To count its way, a toy robot interrupts a light beam from a gearbox shaft that turns once for every 8.7 mm travelled, at about 660 rpm; each pulse should stand for 0.8 mm or less. The shaft is 2 mm, lightly knurled, and ends 7.0 from the gearbox's inner face, out of a fixed boss that ends at 2.1. A forked light barrier straddles the plane 7.4 from that same face. Its gap is 5 wide, its tips come within 2.8 of the shaft's axis, the gap's root lies 10.6 from the axis, and the beam crosses roughly 6 from it. The piece also keeps the shaft from sliding into the gearbox. Needed: 200,000 a year.

At 8.7 mm a turn, 0.8 mm a pulse asks for at least eleven slots. I take twelve, for 0.73 mm. Slots and bars are 15° each, so light and dark last equally long, and the slots run from 4.2 to 7.3 in radius, across the beam.

Black acetal blocks the light and grips the shaft, and moulding forms slots and hub in one shot. The disc is 17 across and 1.2 thick, which leaves 1.9 to each side of the fork and 2.1 to its root.

The barrier's tips set the hub. At 2.8 from the axis they allow a radius of 2.3 with half a millimetre to spare. The hub is 4.5 long and ends 0.2 short of the boss, which limits the shaft's float. Its bore of 1.95 is blind, so the disc is pressed on until the shaft meets the floor, and its place needs no gauge.

CAD program (OpenSCAD, mm):

```openscad
// Encoder disc. z = 0 is the gearbox's inner face and z points into the gearbox, so the disc lies at minus z.

$fn = 96;

eps = 0.01;
DRAFT = 1.0;
CASE_BOSS = 2.1;
ENCODER_SHAFT_Z = [-7, 10.5];
PIN_PRESS = 1.95;
HUB_CAP = 1;  // floor of the blind bore; the disc is pressed on until the shaft meets it
DISC_R = 8.5;
DISC_Z = [ENCODER_SHAFT_Z[0] - HUB_CAP, -6.8];
DISC_SLOTS = 12;
DISC_SLOT = [4.2, 7.3];
HUB_D = 4.6;
HUB_TOP = -CASE_BOSS - 0.2;
LEAD_IN = 0.2;

// The disc and its drafted hub, with the blind bore and its lead-in.
module body() {
    rotate_extrude()
        polygon([
            [0, DISC_Z[0]],
            [DISC_R, DISC_Z[0]],
            [DISC_R, DISC_Z[1]],
            [HUB_D / 2, DISC_Z[1]],
            [HUB_D / 2 - (HUB_TOP - DISC_Z[1]) * tan(DRAFT), HUB_TOP],
            [PIN_PRESS / 2 + LEAD_IN, HUB_TOP],
            [PIN_PRESS / 2, HUB_TOP - LEAD_IN],
            [PIN_PRESS / 2, ENCODER_SHAFT_Z[0]],
            [0, ENCODER_SHAFT_Z[0]]
        ]);
}

// A slot as wide as the web beside it.
module slot() {
    near = [DISC_SLOT[0], DISC_SLOT[0] * tan(180 / DISC_SLOTS / 2)];
    far = [DISC_SLOT[1], DISC_SLOT[1] * tan(180 / DISC_SLOTS / 2)];
    translate([0, 0, DISC_Z[0] - eps])
        linear_extrude(DISC_Z[1] - DISC_Z[0] + 2 * eps)
            polygon([[near[0], -near[1]], [far[0], -far[1]], far, near]);
}

difference() {
    body();
    for (i = [0 : DISC_SLOTS - 1])
        rotate([0, 0, i * 360 / DISC_SLOTS])
            slot();
}
```
